A hexagonal peg, 6.4 mm across flats, stands in a plastic pad on the index edge of the hand and carries a finger trainer. This part locks it there.

- Datum: peg axis, pad face z = 0. The pad runs from x = -7 to x = 6 and is 7.2 mm thick; the peg goes 6.2 mm deep. Both count from z = 0; round the peg the face is sunk by 1.4 mm, which leaves 1.6 mm of pad over the passage.
- A passage along X is open at both ends of the pad, 2.9 mm wide, from z = -3 to z = -6. Past x = -8 a wall stands in its way above z = -3.6. The peg may be slotted to suit.
- Draw the peg down without rattle, whatever the scatter of printed sizes.
- Hold against a 10 N pull.
- It must be released from the x = -7 end when the trainer's wheel is exchanged.
- It may stand out by 4 mm at x = 6. 100 a year.

A plain cross pin would hold, but any scatter in the two slots would leave the peg loose. A taper takes it up, within limits: each 0.1 mm of scatter moves the wedge by 1 mm, and it has 1 mm to spare outward and 2 mm inward, up to the wall. So it takes up 0.1 mm where the slots come out tight, and 0.2 mm where they come out loose. Each wedge is tried in its peg: one that stands out by more than 4 mm is filed thinner below, and one that meets the wall is printed anew, thicker. The top is level and bears on the pad; the underside slopes at 1 in 10 and presses the peg down. For this the peg's slot has a floor of the same slope, and clears the wedge by 0.3 mm above. That slope is under 6°, well below the friction angle of plastic on plastic, so the wedge stays where it is pushed.

It is 2.6 mm wide and 15 mm long, and grows from 1.2 mm thick at the tip to 2.5 at the head. The last 2 mm are parallel and reach 3 mm past the pad. The tip ends 1 mm inside the other end, where a thin pin, held below the wall, can push it out by its lower 0.6 mm. Two shear faces of about 4.7 mm² carry 10 N at 1 MPa.

It is printed in PLA on its side, so that no layer steps roughen the slope.

CAD program (build123d, mm):

```python
"""Link wedge. Locks itself at 1 in 10, and draws the peg down, taking up 0.1 mm of tightness or 0.2 mm of slack. It is pushed out from the x = -7 end to exchange the trainer's wheel."""

from build123d import *

WEDGE_WIDE = 2.6
WEDGE_THICK = 1.8
WEDGE_TAPER = 0.1
WEDGE_Z = -3
WEDGE_ENDS = (-6, 7, 9)


def wedge_side(rise=0):
    """The wedge from the side: level on top, where it bears on the pad, and tapered below."""
    with BuildSketch() as side:
        tip, head, end = WEDGE_ENDS
        thin, thick = (WEDGE_Z - WEDGE_THICK - WEDGE_TAPER * x for x in (tip, head))
        Polygon((tip, thin), (head, thick), (end, thick), (end, WEDGE_Z + rise), (tip, WEDGE_Z + rise), align=None)
    return side.sketch


with BuildPart() as wedge:
    with BuildSketch(Plane.XZ):
        add(wedge_side())
    extrude(amount=WEDGE_WIDE / 2, both=True)

result = wedge.part
```
